This plate is the foot of a robot's free-standing pedestal, 150 a year. Take the pedestal's vertical axis as datum.

On top, a steel tube of 185 mm outside diameter and 5 mm wall is fixed for good in the centre; its other end carries a plate too. Below lie eight square tubes, 25 mm wide, running outward, each held by M10 bolts. Four lie along the axes, with bolts at 124 and 192 mm. Four lie on the diagonals, with bolts at 182, 267 and 352 mm. All start inside the column's wall line. Four casters with 48 mm heads and an M10 centre bolt sit at (±103, ±230). A spare M10 bolt with its nut is kept in the plate at (-233, -61).

Levelling studs rise past the plate at 418 mm on the axes and 436 mm on the diagonals. The column brings up to 400 N m of overturning moment. The pedestal is not anchored and weighs about 70 kg with the robot, so weight low down is welcome. Indoor use, with hands and shoes near the edges.

The bolt pattern sets the outline. The outermost diagonal bolts lie 249 mm out in x and y and the caster heads reach 254, so a 550 mm square leaves at least 20 mm of edge and stays well inside the studs.

I cut it by laser from 8 mm S235, which welds readily to the column. The tubes below pass under the column's wall and carry it, and the plate shares the bending with them. Its 19 kg also sits at the lowest place, where it helps against tipping. It is not enough, though: the line between two neighbouring studs passes 394 mm from the axis, so 70 kg hold only 270 N m of the 400. So 50 kg of ballast lies on top of this plate, and I ask it of the pedestal's designer: a 550 mm square of 25 mm steel, parted along the y axis into two halves that go in round the column. It has a 206 mm opening for the column and its weld, 26 mm holes over the 25 bolt heads, and broken edges. Seven M6x45 screws with washers and nuts hold it through the plate's 8 mm holes. 120 kg then hold 460 N m. The robot must not run before the ballast is on. The casters carry those 120 kg when the pedestal is rolled, so I also ask for casters rated for 40 kg each, a third of the weight.

All M10 holes are 11 mm. A 20 mm hole in the middle lets the column breathe during welding. One more 11 mm hole keeps the spare bolt, and seven of 8 mm take the ballast's M6 screws, four for one half and three for the other.

The edges get a 0.5 mm chamfer on the mill, for hands and for the paint. The four caster holes hold the plate down meanwhile and stay as cut, since the caster heads cover them from below and the bolt heads from above. Paint follows after welding.

The part in build123d (millimetres):

```python
"""Floor plate."""

import math
from build123d import *

EDGE_BREAK = 0.5
PLATE_W = 550
PLATE_T = 8
SIDE_LEG = dict(start=40, end=448, bolts=(124, 192), stud=418)
CORNER_LEG = dict(start=70, end=500, bolts=(182, 267, 352), stud=436)
CASTER_AT = [(x, y) for y in (-230, 230) for x in (-103, 103)]
SPARE_BOLT = (-233, -61)
BALLAST_HOLES = [(233, -105), (233, 105), (-233, 105), (-107, -40), (107, -40), (-107, 40), (107, 40)]  # for M6 screws; the ballast's halves part at x = 0
WAYS = {"+X": (1, 0, 0), "-X": (-1, 0, 0), "+Y": (0, 1, 0), "-Y": (0, -1, 0), "+Z": (0, 0, 1), "-Z": (0, 0, -1)}


def spot(way, level, u=0, v=0):
    """The point at that level along an axis; u and v are the two other coordinates, in their order."""
    return Vector({"X": (level, u, v), "Y": (u, level, v), "Z": (u, v, level)}[way[-1]])


def face_at(way, level, u=0, v=0):
    """The plane there that looks that way."""
    return Plane(spot(way, level, u, v), x_dir=spot(way, 0, 1, 0), z_dir=WAYS[way])


def ring(d, count, start=0, at=(0, 0)):
    """The points of a bolt circle."""
    turns = [math.radians(start + 360 * k / count) for k in range(count)]
    return [(at[0] + d / 2 * math.cos(t), at[1] + d / 2 * math.sin(t)) for t in turns]


def rod(axis, d, start, end, at=(0, 0), end_d=None):
    """A cylinder or cone along an axis, between two levels."""
    plane = face_at(("+" if end > start else "-") + axis[-1], start, *at)
    return Solid.make_cone(d / 2, end_d / 2, abs(end - start), plane) if end_d else Solid.make_cylinder(d / 2, abs(end - start), plane)


def rounded(points, radii):
    """A closed outline through points in space, with a radius at each corner."""
    points, ends, edges = [Vector(p) for p in points], [], []
    for k, (p, r) in enumerate(zip(points, radii)):
        a, b = (points[k - 1] - p).normalized(), (points[(k + 1) % len(points)] - p).normalized()
        half = math.acos(a.dot(b)) / 2
        ends.append((p + a * (r / math.tan(half)), p + (a + b).normalized() * (r / math.sin(half) - r), p + b * (r / math.tan(half))))
    for k, r in enumerate(radii):
        edges += [Edge.make_three_point_arc(*ends[k])] if r else []
        edges.append(Edge.make_line(ends[k][2], ends[(k + 1) % len(ends)][0]))
    return Wire(edges)


def prism(axis, outline, start, end):
    """A block along an axis, between two levels. outline: u0, v0, u1, v1 and the corners' radius."""
    u0, v0, u1, v1, r = outline
    rim = rounded([spot(axis, start, u, v) for u, v in ((u0, v0), (u1, v0), (u1, v1), (u0, v1))], [r] * 4)
    return Solid.extrude(Face(rim), spot(axis, end - start))


CLEAR = {2.5: 2.9, 3: 3.4, 4: 4.5, 5: 5.5, 6: 6.6, 8: 9, 10: 11}
CENTRE = (0, 0)


def square(half, at=CENTRE):
    return (at[0] - half, at[1] - half, at[0] + half, at[1] + half, 0)


def sheet(outline, thick, holes=(), windows=()):
    """A flat piece: holes are (diameter, points)."""
    with BuildPart() as flat:
        add(prism("Z", outline, 0, thick))
        add([prism("Z", window, 0, thick) for window in windows] + [rod("Z", d, 0, thick, at) for d, points in holes for at in points], mode=Mode.SUBTRACT)
    return flat.part


def leg_points(leg, distances, first):
    return [p for r in distances for p in ring(2 * r, 4, first)]


LEG_BOLTS = leg_points(SIDE_LEG, SIDE_LEG["bolts"], 0) + leg_points(CORNER_LEG, CORNER_LEG["bolts"], 45)
VENT = (20, [CENTRE])  # lets the welded column breathe
FLOOR_PLATE = ((*square(PLATE_W / 2)[:4], 3), PLATE_T, [(CLEAR[10], [*LEG_BOLTS, *CASTER_AT, SPARE_BOLT]), (8, BALLAST_HOLES), VENT])

with BuildPart() as plate:
    add(sheet(*FLOOR_PLATE))
    covered = lambda edge: edge.is_closed and any(math.dist(tuple(edge.arc_center)[:2], at) < 1 for at in CASTER_AT)  # the casters' holes hold the plate while its edges are broken
    chamfer([edge for edge in plate.faces().filter_by(Plane.XY).edges() if not covered(edge)], EDGE_BREAK)

result = plate.part
```
